A sheet-metal shelf with a pump hangs on the inner side of a round bar in a drone's landing gear, and two of these parts give its upright flange a flat seat on that bar. The bar is 18 mm in diameter and level; the flange's face is upright, 12 mm inward from the bar's axis, and reaches from 50 mm below that axis to 10 mm above it, with one level M4 bolt passing through flange, part and bar at the axis. Shelf and pump weigh about 0.75 kg, with the pump some 76 mm inward of the bar and almost opposite one of the two parts, so a 3 g landing tips that part with up to about 1.7 N m; it works in spray and mud, and 800 are needed a year.

The shelf's weight presses the lower part of its flange against the seat, so the block reaches 19 mm below the bar's axis and only 12 mm above it. The 1.7 N m then becomes about 90 N at the lower edge, which is nothing for aluminium.

A plain block does the job: 6061 bar of 20 x 24 mm, sawn 31 mm long. That leaves 2.9 mm of metal beside the bore. The 18.2 mm bore slides along the bar and has a lead-in at both ends. One 4.5 mm cross hole takes the bolt, which also pins the block so that it can neither turn nor slide.

The model, in build123d:

```python
"""Saddle. The bar's axis is x, at z = 0. Drawn upside down: the end that reaches 19 mm up here hangs below the bar."""

from collections import namedtuple
from build123d import *

X = Vector(1, 0, 0)
Y = Vector(0, 1, 0)
UP = (Align.CENTER, Align.CENTER, Align.MIN)
SIDES = (-1, 1)
PITCH = {3: 0.5, 4: 0.7, 5: 0.8, 6: 1.0}
CLEAR = {3: 3.4, 4: 4.5, 5: 5.5, 6: 6.6}
BREAK = 0.5  # lead-in chamfer
Bore = namedtuple("Bore", "at along d depth tap blind lead", defaults=(False, False, 0))


def clear(at, along, size, depth):
    """A clearance hole for a screw of that size."""
    return Bore(Vector(at), Vector(along), CLEAR[size], depth)


def reamed(at, along, d, depth):
    """A fitted hole with a lead-in."""
    return Bore(Vector(at), Vector(along), d, depth, lead=BREAK)


CROSS_Z = 321
SADDLE, SADDLE_UNDER, SADDLE_BORE = (20, 24), 12, 18.2  # pinned through its bar's neutral axis
LEDGE_Z = 340


def drill(bores):
    for bore in bores:
        with Locations(Plane(bore.at, z_dir=bore.along)):
            Cylinder(bore.d / 2, bore.depth, align=UP, mode=Mode.SUBTRACT)
            if bore.lead:
                Cone(bore.d / 2 + bore.lead, bore.d / 2, bore.lead, align=UP, mode=Mode.SUBTRACT)
            if bore.blind:
                Cylinder((bore.d - PITCH[bore.d]) / 2, bore.depth + 3 * PITCH[bore.d], align=UP, mode=Mode.SUBTRACT)


SADDLE_H = LEDGE_Z - CROSS_Z + SADDLE_UNDER
SADDLE_HOLES = [*(reamed((side * SADDLE[0] / 2, 0, 0), X * -side, SADDLE_BORE, SADDLE[0]) for side in SIDES), clear((0, SADDLE[1] / 2, 0), -Y, 4, SADDLE[1])]

with BuildPart() as saddle:
    with Locations((0, 0, -SADDLE_UNDER)):
        Box(*SADDLE, SADDLE_H, align=UP)
    drill(SADDLE_HOLES)

result = saddle.part
```
